- The foot of a servo cylinder: it hinges on a cross pin and carries the whole leg.
- Datum: the pin's axis, with distances along the leg.
- Foot plate: its face is at 43 mm, with a 30 mm centring bore 3.5 mm deep and six M6 threads on a 52 mm circle. Its cap screws enter from the pin's side, each with 7.6 mm of head and spring washer.
- On the 16 mm pin runs a needle bearing, 22 mm outside and 20 mm long, with a bronze washer of 26 × 1.5 mm on each side.
- The fork round it has a 24 mm slot whose floor is 32 mm behind the pin. Its ears are cut from a 60 mm round, which leaves them 55 mm across at the slot, and reach 20 mm past the pin, with 15 mm round shoulders.
- The leg leans up to 51° in the fork.
- Load: 11 kN push, 6.6 kN pull.
- Dusty hall; 360 a year.

The eye is a ball end on a round flange, so both are turned from C45 in one piece, and the flats, washer recesses and bearing seat are milled.

The slot sets the width. At 21.7 mm, with each washer sunk 0.5 mm into its recess, the stack is 23.7 mm and has 0.3 mm of play. The recesses also give the washers an edge to be bonded in. The seat is 21.98 mm, a press fit for the needle bearing.

A 36 mm ball leaves 7 mm of metal round the bearing's middle and 4 mm at its ends. In pull that is 6,600 / 247 mm² = 27 N/mm².

The flange is 64 mm wide and 8 mm thick, so its underside is 35 mm from the pin. The flats end sooner, at 30 mm, and there the 36 mm round neck stands over the ears. At 51° of lean the fork's shoulders reach about 28 mm along the leg, which leaves 2 mm. The screw heads come down to 27 mm from the pin, but beside the shoulders, and clear them by about 4 mm. A 3 mm pilot centres the eye in the foot plate.

The part in FreeCAD (millimetres):

```python
"""Lower eye."""

import math
import FreeCAD as App
import Part
from FreeCAD import Vector

CLEAR = {3: 3.4, 4: 4.5, 5: 5.5, 6: 6.6, 10: 11}
LEAD_IN = 0.5
NEEDLE = (16.03, 22, 20)  # HK1620
NEEDLE_SEAT = NEEDLE[1] - 0.02  # N6, which gives the drawn cup its size
EYE_RECESS = (26.1, 0.5)
EYE_D, EYE_W, EYE_FLAT_L = 36, 21.7, 30
FOOT_Z = 43
EYE_FLANGE_D, EYE_FLANGE_T, EYE_PCD, EYE_SCREWS, EYE_PILOT = 64, 8, 52, 6, (30, 3)


def turned(x, y, angle):
    c, s = math.cos(math.radians(angle)), math.sin(math.radians(angle))
    return x * c - y * s, x * s + y * c


def circle_of(pcd, count, start=0):
    return [turned(pcd / 2, 0, start + 360 * k / count) for k in range(count)]


EYE_HOLES = circle_of(EYE_PCD, EYE_SCREWS)


def broken(points):
    """An outline whose corners (a, b, size) are chamfered by that size."""
    out = []
    for k, p in enumerate(points):
        for q in (points[k - 1], points[(k + 1) % len(points)])[: 2 if len(p) > 2 else 1]:
            f = p[2] / math.dist(p[:2], q[:2]) if len(p) > 2 else 0
            out.append((p[0] + (q[0] - p[0]) * f, p[1] + (q[1] - p[1]) * f))
    return out


def half(points):
    """The half section of a round piece with a ball end, as (diameter, z, chamfer)."""
    outline = broken([(p[0] / 2, *p[1:]) for p in points])
    sides = Part.makePolygon([Vector(x, 0, z) for x, z in outline])
    r = EYE_D / 2
    c = r * math.cos(math.radians(45))
    ball = Part.Arc(Vector(0, 0, -r), Vector(c, 0, -c), Vector(r, 0, 0)).toShape()
    return Part.Face(Part.Wire([*sides.Edges, ball]))


def cross_bore(piece, x, d):
    """A hole along x, with a lead-in where its pin or bearing enters."""
    along = Vector(1, 0, 0)
    piece = piece.cut(Part.makeCylinder(d / 2, 2 * x, Vector(-x, 0, 0), along))
    return piece.cut(Part.makeCone(d / 2, d / 2 + LEAD_IN, LEAD_IN, Vector(x - LEAD_IN, 0, 0), along))


def flats(piece, across, z0, z1):
    for x in (across / 2, -across / 2 - 20):
        piece = piece.cut(Part.makeBox(20, 80, z1 - z0, Vector(x, -40, z0)))
    return piece


LOWER_EYE_OUT = [(EYE_D, 0), (EYE_D, FOOT_Z - EYE_FLANGE_T), (EYE_FLANGE_D, FOOT_Z - EYE_FLANGE_T, 0.5), (EYE_FLANGE_D, FOOT_Z),
                 (EYE_PILOT[0] - 0.05, FOOT_Z), (EYE_PILOT[0] - 0.05, FOOT_Z + EYE_PILOT[1], LEAD_IN)]


def solid_section(outside):
    return [*outside, (0, outside[-1][1]), (0, -EYE_D / 2)]


def bearing_seat(piece):
    """An eye's bore for the needle bearing, with a recess for a washer at each end."""
    d, depth = EYE_RECESS
    for s in (-1, 1):
        piece = piece.cut(Part.makeCylinder(d / 2, depth, Vector(s * EYE_W / 2, 0, 0), Vector(-s, 0, 0)))
    return cross_bore(piece, EYE_W / 2 - depth, NEEDLE_SEAT)


eye = half(solid_section(LOWER_EYE_OUT)).revolve(Vector(0, 0, 0), Vector(0, 0, 1), 360)
eye = flats(eye, EYE_W, -EYE_D, EYE_FLAT_L)
eye = bearing_seat(eye)
for x, y in EYE_HOLES:
    eye = eye.cut(Part.makeCylinder(CLEAR[6] / 2, EYE_FLANGE_T, Vector(x, y, FOOT_Z - EYE_FLANGE_T)))

result = eye.removeSplitter()
Part.show(result)
```
